We need the front case of a robot's leg drive. It carries the output bearing, holds the reducer's fixed ring and bolts the drive to its joint. Datum: the case's front plane, z = 0, on the output axis; rearward is negative.

- Output bearing: crossed roller, 65 outside, 10 wide, front face at 0. An 80 mm ring clamps it with eight M3 screws on a 72 circle, first at 0°.
- Joint plate, in front of its seat at z = -2: bore 97, eight M3 threads on a 104 circle, first at 22.5°.
- Reducer ring: 70 outside, front face at -34.5, twelve M3 screws on a 62 circle, first at 15°. Its cup, 51.4 across, turns inside from -13 back.
- Motor housing: 94 outside, bore 80, face at -27, six M3 threads on an 88 circle from 0°.

Peak torque is 107 N m, with a tilting moment of 105 N m. Cold, damp rink. 20 a year.

Bearing, reducer ring and motor must share one axis, so this is a turned part: 6061, machined from both ends, then drilled and tapped.

The bearing seat is 9.97 deep, 0.03 less than the bearing, so the ring really clamps it against a lip of 56 bore. A 96.96 spigot centres the case in the joint plate, and a 110 flange, 7 thick, takes the eight screws. The tilting moment pulls the worst one with about 4 × 105 / (8 × 0.104) = 505 N.

Behind the flange the neck is 80 outside and hollowed to 72. At 107 N m the 4 mm wall sees only 3 MPa of shear. The bore narrows to 54 at the reducer ring's seat, 1.3 a side clear of the cup, and a 2 mm deep recess centres the ring.

A 79.96 spigot enters the motor housing. Its six screws sit on a 5 mm collar, and 6 mm holes through the flange let them in from the front.

CAD program (CadQuery, mm):

```python
"""Gear housing."""

import math
import cadquery as cq

PITCH = {3: 0.5}
CLEAR = {3: 3.4}
CAP_HEAD = {3: 5.5}
SLIP = 0.04  # a spigot is this much under its bore
BEARINGS = {"RB4010": (40, 65, 10, 160)}
FLANGE_D = 110
MOUNT_Z = -2
FLANGE_Z = -9
COLLAR_H = 5
NIP = 0.03  # the output bearing's seat and journal are faced this much short of its measured width, so that both rings are clamped
ROOM_FRONT_Z, ROOM_BACK_Z, GEAR_WALL, GEAR_LIP_D = -12.5, -26.5, 4, 56  # the gear housing is hollowed round the flexspline
CUP_Z = -13

cup_l, spigot_d, neck_d, motor_d, mouth_d = 21.5, 97, 80, 94, 80
split_z, case_pcd, clamp_pcd, clamp_screws = -27, 88, 72, 8
cup_d, spline_d, spline_pcd, spline_m = 50.6, 70, 62, 3


def polar(r, angle):
    return r * math.cos(math.radians(angle)), r * math.sin(math.radians(angle))


def ring(pcd, count, first=0):
    return [polar(pcd / 2, first + k * 360 / count) for k in range(count)]


MOUNT_HOLES = ring(104, 8, 22.5)
case_holes, clamp_holes, spline_holes = ring(case_pcd, 6), ring(clamp_pcd, clamp_screws), ring(spline_pcd, 12, 15)
collar_z, spline_z = split_z + COLLAR_H, CUP_Z - cup_l
cup_bore = round(cup_d + 3)


def drill(z, points, d, depth, up=False):
    """Cutter for holes that start at z and run down, or up."""
    return cq.Workplane("XY", origin=(0, 0, z)).pushPoints(points).circle(d / 2).extrude(depth if up else -depth)


def tap(z, points, m, depth, up=False):
    """A blind thread, over a core hole two pitches deeper."""
    return drill(z, points, m, depth, up).union(drill(z, points, m - PITCH[m], depth + 2 * PITCH[m], up))


def half_section(*corners):
    """Half a turned section from corners (diameter, z), or (diameter, z, chamfer)."""
    spots, points = [cq.Vector(c[0] / 2, c[1], 0) for c in corners], []
    for k, corner in enumerate(corners):
        here, neighbours = spots[k], (spots[k - 1], spots[(k + 1) % len(spots)])
        points += [here + (n - here).normalized() * corner[2] for n in neighbours] if len(corner) > 2 else [here]
    return cq.Workplane("XZ").polyline([(p.x, p.y) for p in points]).close()


bearing_d, floor = BEARINGS["RB4010"][1], NIP - BEARINGS["RB4010"][2]
spigot, neck, room = spigot_d - SLIP, neck_d, neck_d - 2 * GEAR_WALL
pilot, rim, end = mouth_d - SLIP, spline_d + 4, spline_z - 2

front = [(spigot, 0, 0.4), (spigot, MOUNT_Z), (FLANGE_D, MOUNT_Z, 0.4), (FLANGE_D, FLANGE_Z), (neck, FLANGE_Z)]
back = [(pilot, split_z), (pilot, split_z - 3, 0.4), (rim, split_z - 3), (rim, end), (spline_d, end, 0.4)]

result = (
    half_section((bearing_d, 0, 0.4), *front, (neck, collar_z), (motor_d, collar_z), (motor_d, split_z), *back, (spline_d, spline_z), (cup_bore, spline_z),
                 (cup_bore, ROOM_BACK_Z), (room, ROOM_BACK_Z), (room, ROOM_FRONT_Z), (GEAR_LIP_D, ROOM_FRONT_Z), (GEAR_LIP_D, floor), (bearing_d, floor))
    .revolve(360, (0, 0, 0), (0, 1, 0))
    .cut(tap(0, clamp_holes, 3, 7.5))
    .cut(tap(spline_z, spline_holes, spline_m, 1.5 * spline_m + 1, up=True))
    .cut(drill(collar_z, case_holes, CLEAR[3], COLLAR_H))
    .cut(drill(MOUNT_Z, MOUNT_HOLES, CLEAR[3], MOUNT_Z - FLANGE_Z))
    .cut(drill(0, case_holes, CAP_HEAD[3] + 0.5, -FLANGE_Z))  # the case screws pass here
)
```
